An encoder with its own bearings sits on the end of a servo motor's shaft. Its body must not turn, yet has to follow the shaft. Design the link between body and housing.

Take the shaft axis as datum. The encoder's front has two M3 threads at (0, ±22), in bosses 8 mm across that stand 1 mm proud of its body. The housing offers two M3 threaded posts at (±32.5, 0), whose faces lie 0.5 mm ahead of the bosses' faces. A 16 mm shoulder of the encoder's shaft turns in the middle. The housing wall leaves a circle of 80 mm.

When warm, the housing moves about 0.14 mm along the shaft, and the shaft runs out by a few hundredths. In rotation the link should be stiff enough for the encoder to ring well above 1,000 Hz, or the drive loses its gain. It runs at about 100 °C for the motor's life. 20,000 a year.

Stiff in rotation but soft along the shaft describes a thin flat leaf. Stainless 301 spring strip, 0.5 mm thick, just fills the step between posts and encoder, so it needs no bends and comes flat from a progressive die.

The leaf is a frame of 66.5 by 46.4 mm. Windows free each of its four edges as a slim link with a screw lug, 8 mm across, in the middle. The links beside the posts run 19 mm to each side and are 1.5 wide; those at the encoder run 27 mm and are 2.4 wide. Torque loads them along their length, where they are stiff. Run-out and growth only bend them.

I estimate 7,000 Nm/rad, or about 1,400 Hz with the encoder, and 6 N/mm along the shaft. Then 0.14 mm of growth loads its bearings with under 1 N. Both are to be tested. A 19 mm hole clears the shaft's shoulder, and 0.6 mm fillets ease the window corners.

CAD program (CadQuery, mm):

```python
"""Torque support. A flat leaf. Its links carry torque along their length (7000 N m/rad, on which the encoder rings at 1400 Hz),
and bend to follow the shaft's run-out (300 N/mm) and growth (6 N/mm)"""

import math
import cadquery as cq

POST_X = 32.5
LEAF_T, LEAF_ID, LEAF_LUG_D, LEAF_CORNER, LEAF_SLOT, LEAF_FILLET = 0.5, 19, 8, 3, 1.3, 0.6
LEAF_SCREW_Y = 22
LEAF_HOLE = 3.4
ENCODER_LINK, POST_LINK = (27, 2.4), (19, 1.5)  # reach to each side of the screw, and width

POSTS, LEAF_SCREWS = [(POST_X, 0), (-POST_X, 0)], [(0, LEAF_SCREW_Y), (0, -LEAF_SCREW_Y)]


def leaf_outline():
    lugs = cq.Workplane("XY").pushPoints(LEAF_SCREWS + POSTS).circle(LEAF_LUG_D / 2).extrude(LEAF_T)
    outline = (
        cq.Workplane("XY")
        .rect(2 * POST_X + POST_LINK[1], 2 * LEAF_SCREW_Y + ENCODER_LINK[1])
        .extrude(LEAF_T)
        .edges("|Z")
        .fillet(LEAF_CORNER)
        .union(lugs)
    )
    edges = outline.edges("|Z").vals()
    corners = [
        corner
        for x, y in LEAF_SCREWS + POSTS
        for corner in sorted(edges, key=lambda e: math.hypot(e.Center().x - 0.9 * x, e.Center().y - 0.9 * y))[:2]
    ]
    return outline.newObject(corners).fillet(LEAF_FILLET)


def leaf_window(screw, reach, width):
    """The opening that frees one edge of the leaf as a link, with its screw's lug in the middle."""
    link, back = screw - width / 2, screw - LEAF_LUG_D / 2 - LEAF_SLOT
    half = [(link, reach), (link - LEAF_SLOT, reach), (back, LEAF_LUG_D / 2)]
    lug = cq.Workplane("XY").center(screw, 0).circle(LEAF_LUG_D / 2).extrude(LEAF_T)
    return (
        cq.Workplane("XY")
        .polyline(half + [(x, -y) for x, y in reversed(half)])
        .close()
        .extrude(LEAF_T)
        .cut(lug)
        .edges("|Z")
        .fillet(LEAF_FILLET)
    )


leaf = leaf_outline()
for k, link in enumerate(2 * [(POST_X, *POST_LINK), (LEAF_SCREW_Y, *ENCODER_LINK)]):
    leaf = leaf.cut(leaf_window(*link).rotate((0, 0, 0), (0, 0, 1), 90 * k))

leaf = (
    leaf.faces(">Z")
    .workplane(origin=(0, 0, 0))
    .hole(LEAF_ID)
    .faces(">Z")
    .workplane(origin=(0, 0, 0))
    .pushPoints(LEAF_SCREWS + POSTS)
    .hole(LEAF_HOLE)
)

result = leaf
```
